If the control fails, a robot arm turning on its base must be caught by a pin, which may be ruined in the act and is then renewed. The arm brings up to 160 J.

Heights are from the mouth of the pin's hole, a 16 mm reamed bore 36 mm deep in cast aluminium, 69 mm from the arm's axis. An 8 mm hole below it lets a spent pin be driven out. Above the mouth the pin stands in a slot 38 mm long in the direction of motion, 18.5 wide and 25 high. The striker is a hardened 10 mm pin on the same 69 mm radius; it hangs down to 37 mm above the mouth. The turning part's underside is at 51 mm.

The arm uses 340° of travel, and contact should come about 2° beyond each end. One pin serves both directions. We need 200 a year, plus spares.

A hard pin would snap or crack the boss, so this one is annealed 304 stainless, which bends a long way first. It is turned from bar and pressed in with 0.04 mm of interference.

The striker bears about 43.5 mm above the hole. A 16 mm section in full plastic bending has 16³/6 = 683 mm³; at a flow stress of about 500 MPa it resists with 683 × 500 / 43.5 = 7.9 kN. Then 160 J takes 20 mm of travel. The slot leaves the striker 19 mm before the pin leans on its edge, and from there the pin resists harder.

The top is turned down to 9 mm. With the 10 mm striker that leaves 344° between contacts, 2° beyond each end; a full 16 mm top would leave 338°. The price is that the tip yields at about the same force as the root, so a crash test must show how the two share the bend. The pin ends 50 mm above the hole, 1 mm under the turning part.

CAD program (build123d, mm):

```python
"""Stop pin. Pressed into the base below the slot in which it bends.

z = 0 is the pin's lower end, 36 mm below the mouth of its hole. STOP_LOW and STOP_TOP are heights above the base's underside.
"""

from build123d import *

LEAD = 0.5
TIGHT = 0.02
STOP_LOW = 82
STOP_TOP = 168
STOP_D = 16
STOP_TIP = (9, 14.5, 6.5)


def turned(profile):
    """A solid of revolution about z from (radius, z) corners."""
    return Solid.revolve(Face(Wire.make_polygon([(r, 0, z) for r, z in profile])), 360, Axis.Z)


STOP_LONG, STOP_NECK = STOP_TOP - STOP_LOW, STOP_TOP - STOP_LOW - STOP_TIP[1]
STOP_SEAT, STOP_SHANK = 44, 15.8  # the length that is turned to the fit, and the diameter above it
STOP_PROFILE = [(0, 0), (STOP_D / 2 - LEAD, 0), (STOP_D / 2 + TIGHT, LEAD), (STOP_D / 2 + TIGHT, STOP_SEAT), (STOP_SHANK / 2, STOP_SEAT + 1), (STOP_SHANK / 2, STOP_NECK - STOP_TIP[2]),
                (STOP_TIP[0] / 2, STOP_NECK), (STOP_TIP[0] / 2, STOP_LONG - LEAD), (STOP_TIP[0] / 2 - LEAD, STOP_LONG), (0, STOP_LONG)]

with BuildPart() as part:
    add(turned(STOP_PROFILE))

result = part.part
```
